We have a ball valve that locks the oil in a steering ram, and its bore needs a closing plug. The plug also backs the valve's spring and limits the ball's lift.

Measured inward from the body's face: the hole is tapped M12 × 1.5 for 12 mm. A 5 mm oil port enters its side, centred at 11 mm, and must stay open. The 6 mm ball rests with its centre at 13.8 mm, and may lift 1.5 mm toward the plug. Its light spring is 4.6 mm in diameter and should be 11.3 mm long when fitted, starting 11.4 mm deep on the ball.

A bonded seal washer, 12.1 × 18 × 1.5 mm, goes between plug and face. Pressure reaches 62 bar. The outside sees salt-damp air. Make it removable with a normal spanner; 1,200 are needed each year, two to a pump.

Spring length and ball lift fix the inner end; the spanner and the seal fix the head. The plug is turned from 303 hexagon bar, so the 19 mm flats come with the stock and cover the 18 mm washer. 303 cuts well for the deep, narrow hollow. It resists salt less than 316, and I accept that for a thick plug that can be replaced.

The hollow is 5 mm wide and 10.5 deep and houses the spring. Its rim lies 10.6 mm below the body's face, where the ball meets it after 1.5 mm of lift.

The thread stops at 9.5 mm, and an 8 mm nose goes on from there, so oil can flow round it to the port. Next to the head a full-diameter collar centres the washer, followed by a thread run-out groove. The wall at that groove is still 2.4 mm thick. The surface is blackened.

The part in CadQuery (millimetres):

```python
"""Lock plug. z = 0 bears on its seal, which a collar centres; the nose houses the spring and stops the ball."""

from math import cos, radians, tan
import cadquery as cq

M12F_D, M12F_PITCH = 12, 1.5
RELIEF_W = 2.5  # thread run-out groove


def relief(d, pitch):
    """Diameter of the run-out groove of an outside thread."""
    return round(d - 1.5 * pitch, 1)


LOCK_HEX, LOCK_HEAD_H, LOCK_THREAD_L, LOCK_NOSE_D, LOCK_NOSE_L, LOCK_HOLLOW = 19, 6, 11, 8, 12.1, (5, 10.5)
PLUG_SEAL_T = 1.5


def turned(*points):
    """The solid turned about Z from corners (diameter, z)."""
    outline = [(d / 2, z) for d, z in points]
    return cq.Workplane("XZ").polyline(outline).close().revolve(360, (0, 0), (0, 1))


def hexagon(flats, start, end):
    """A hexagon along Z with its corners turned off at 30 degrees."""
    corner = flats / cos(radians(30))
    drop = (corner + 1 - flats) / 2 * tan(radians(30))
    prism = cq.Workplane("XY").workplane(offset=start).polygon(6, corner).extrude(end - start)
    return prism.intersect(turned(
        (0, start), (flats - 0.4, start), (corner + 0.6, start + drop),
        (corner + 0.6, end - drop), (flats - 0.4, end), (0, end)))


hollow_d, hollow_l = LOCK_HOLLOW
relief_d = relief(M12F_D, M12F_PITCH)

shank = turned(
    (0, -LOCK_NOSE_L),
    (LOCK_NOSE_D - 2 * 0.4, -LOCK_NOSE_L), (LOCK_NOSE_D, -LOCK_NOSE_L + 0.4),
    (LOCK_NOSE_D, -LOCK_THREAD_L),
    (M12F_D - 2 * 1, -LOCK_THREAD_L), (M12F_D, -LOCK_THREAD_L + 1),
    (M12F_D, -PLUG_SEAL_T - RELIEF_W), (relief_d, -PLUG_SEAL_T - RELIEF_W),
    (relief_d, -PLUG_SEAL_T), (M12F_D, -PLUG_SEAL_T),
    (M12F_D, 0), (0, 0))
hollow = cq.Workplane("XY", origin=(0, 0, -LOCK_NOSE_L)).circle(hollow_d / 2).extrude(hollow_l)

result = hexagon(LOCK_HEX, 0, LOCK_HEAD_H).union(shank).cut(hollow)
```
